Design the driven half of the coupling between motor and propeller shaft in a model submarine. A floating disc joins it to the motor's half.

Zero is the front face of the shaft's ball bearing; distances run forward.
- Bearing: inner ring 4 mm bore and 5.6 mm outside; the outer ring starts at 5.7 mm.
- Shaft: 3.99 mm, ending at 9 mm, with a flat from 3 to 7 mm, 1.7 mm from the centre. Running ahead, it moves up to 0.6 mm forward, and this piece with it. It goes in and out from the front, with this piece on it.
- Disc: acetal, 10 mm across, its rear face at 11.9 mm. A tongue across it, 2.9 mm wide and 2.2 mm high, points to the rear. The disc can move 0.4 mm forward, up to the motor's half.

Torque is 8 mN·m running and 30 mN·m stalled, in both directions. Going astern, the propeller pulls this piece against the bearing with about 3 N, and it must not brake the bearing. It must come off the shaft with a hexagon key. The place is dry, inside a 28 mm recess. One a year.

The piece is a brass turning, 10 mm across like the disc and 11.5 mm long. That leaves 0.4 mm to the disc's face. The disc gives way by another 0.4 mm, so the two gaps take the shaft's 0.6 mm.

At the bearing end a nose 5.5 mm across stands 0.5 mm proud. It touches only the 5.6 mm inner ring, so the astern pull goes into the part that turns.

A slot 3 mm wide takes the 2.9 mm tongue with 0.1 mm of slack. It is 2.3 mm deep: its floor lies at 9.2 mm, just past the shaft's end, and 0.5 mm short of the tongue's tip. The tongue engages over 1.8 mm, or 1.4 mm when the disc lies against the motor's half. At stall each side then carries 30/7 = 4.3 N on about 3 × 1.4 mm, or 1.0 MPa, which is little for acetal.

A 4 mm bore slides on the shaft. An M3 set screw 5 mm from the nose meets the middle of the flat; a 3 mm long one stays below the outside, so nothing sticks out as it turns. The recess leaves only 9 mm beside the piece, too little for the 14 mm short leg of a common 1.5 mm key, so the screw is turned with the shaft drawn out to the front.

CAD program (CadQuery, mm):

```python
"""Shaft hub."""

import cadquery as cq

EDGE = 0.2  # chamfer of the turned edges
SHAFT_D = 4
COUPLING_D, HUB_L, HUB_NOSE_D, HUB_NOSE_L, HUB_SCREW_AT = 10, 11.5, 5.5, 0.5, 5
HUB_SLOT_W = 3
HUB_SLOT_DEPTH = 2.3

bore = SHAFT_D

nose = (
    cq.Workplane("XY")
    .circle(HUB_NOSE_D / 2)
    .extrude(HUB_NOSE_L)
    .faces("<Z")
    .edges()
    .chamfer(EDGE)
)
slot = (
    cq.Workplane("XY", origin=(0, 0, HUB_L - HUB_SLOT_DEPTH))
    .rect(2 * COUPLING_D, HUB_SLOT_W)
    .extrude(HUB_SLOT_DEPTH)
)
screw_hole = (
    cq.Workplane("YZ", origin=(0, 0, HUB_SCREW_AT))
    .circle(3 / 2)
    .extrude(COUPLING_D)
)

hub = (
    cq.Workplane("XY", origin=(0, 0, HUB_NOSE_L))
    .circle(COUPLING_D / 2)
    .extrude(HUB_L - HUB_NOSE_L)
    .faces("<Z or >Z")
    .edges()
    .chamfer(EDGE)
    .union(nose)
    .faces(">Z")
    .workplane(origin=(0, 0, HUB_L))
    .hole(bore)
    .cut(slot)
    .cut(screw_hole)
)

result = hub
```
